Background: an air cylinder in a valve drive needs its rear end closed. Zero is the cylinder's end face, on the bore's axis; x runs along the 77 mm side.

Requirements:
- Cylinder 77 x 70 mm, its mouth 64 mm in diameter and 8 mm deep. M5 threads at x ±25, y ±28, 12 mm deep.
- The piston's 32 mm bumper must land on a flat face 5 mm inside the cylinder.
- An air inlet of 1.2 mm opens into the mouth 7 mm inside and must stay clear.
- Two switch slots run out through the end face at x 38.5, y ±9. Switches 6.2 mm wide and 4.6 mm deep slide in from this end with the cap fitted.
- Nothing outside the 77 x 70 mm outline, and at most 15 mm beyond the end face.
- Air up to 0.55 MPa, 10 to 60 °C.
- Quantity: 600 a year.

Air on the 64 mm mouth pushes with 0.55 x 3,217 = 1.77 kN, or about 440 N for each of four M5 screws. A 6 mm plate is enough: taken alone and supported at the screws, it bends with 1.24 x 0.55 x 37.5² / 6² = 27 MPa.

It is milled from 6061 and anodised. Groove, spigot and outline come from the inside, countersinks from the outside, so the screw heads add no length.

The spigot is 63.9 mm across and 5 mm long. It centres the cap, gives the bumper its face, and ends 1.4 mm short of the inlet's edge. Its groove, 61.7 mm at the root and 2 mm wide, squeezes a 1.5 mm cord by 23%. It is open all round, so a disc cutter can mill it.

Two notches, 7 mm wide and 7.5 mm deep, let the switches past without removing the cap.

CAD program (OpenSCAD, mm):

```openscad
// End cap. z = 0 is its outer face and z = 6 the cylinder's end face; z rises into the cylinder.

$fn = 180;

THICK = 70;  // as the cylinder
EDGE = 0.5;
PLAY = 0.1;
CLEAR_5 = 5.5;
CYL_W = 77;
CAP_T = 6;
CAP_R = 1.5;
MOUTH_D = 64;
CAP_SCREWS = [25, 28];
CAP_HEAD = 11.2;
CAP_SPIGOT = 5;
CAP_GROOVE_D = 61.7;
CAP_GROOVE_W = 2;
CAP_GROOVE_AT = 7.5;
TEE_AT = 9;
NOTCH_W = 7;
NOTCH_DEPTH = 7.5;  // lets the switches past the cap
EPS = 0.01;

function four(x, y) = [[x, y], [-x, y], [-x, -y], [x, -y]];

module rectangle_rounded(w, h, r) {
    hull()
        for (p = four(w / 2 - r, h / 2 - r))
            translate(p) circle(r);
}

module slot_overall(length, w) {
    hull()
        for (side = [-1, 1])
            translate([side * (length - w) / 2, 0]) circle(d = w);
}

// Plate with its lower rim chamfered
module plate() {
    hull() {
        linear_extrude(EPS)
            rectangle_rounded(CYL_W - 2 * EDGE, THICK - 2 * EDGE, CAP_R - EDGE);
        translate([0, 0, EDGE])
            linear_extrude(CAP_T - EDGE)
                rectangle_rounded(CYL_W, THICK, CAP_R);
    }
}

module spigot() {
    difference() {
        translate([0, 0, CAP_T - EPS])
            cylinder(d = MOUTH_D - PLAY, h = CAP_SPIGOT + EPS);
        translate([0, 0, CAP_GROOVE_AT])
            linear_extrude(CAP_GROOVE_W)
                difference() {
                    circle(d = MOUTH_D);
                    circle(d = CAP_GROOVE_D);
                }
    }
}

// Countersunk at z = 0, going up
module counter_sink_hole(r, head_r, depth) {
    translate([0, 0, -EPS]) {
        cylinder(r = r, h = depth + 2 * EPS);
        cylinder(r1 = head_r + EPS, r2 = r, h = head_r - r + EPS);
    }
}

module cap() {
    difference() {
        plate();
        for (y = [TEE_AT, -TEE_AT])
            translate([CYL_W / 2, y, -EPS])
                linear_extrude(CAP_T + 2 * EPS)
                    slot_overall(2 * NOTCH_DEPTH, NOTCH_W);
        for (p = four(CAP_SCREWS[0], CAP_SCREWS[1]))
            translate(p)
                counter_sink_hole(CLEAR_5 / 2, CAP_HEAD / 2, CAP_T);
    }
    spigot();
}

cap();
```
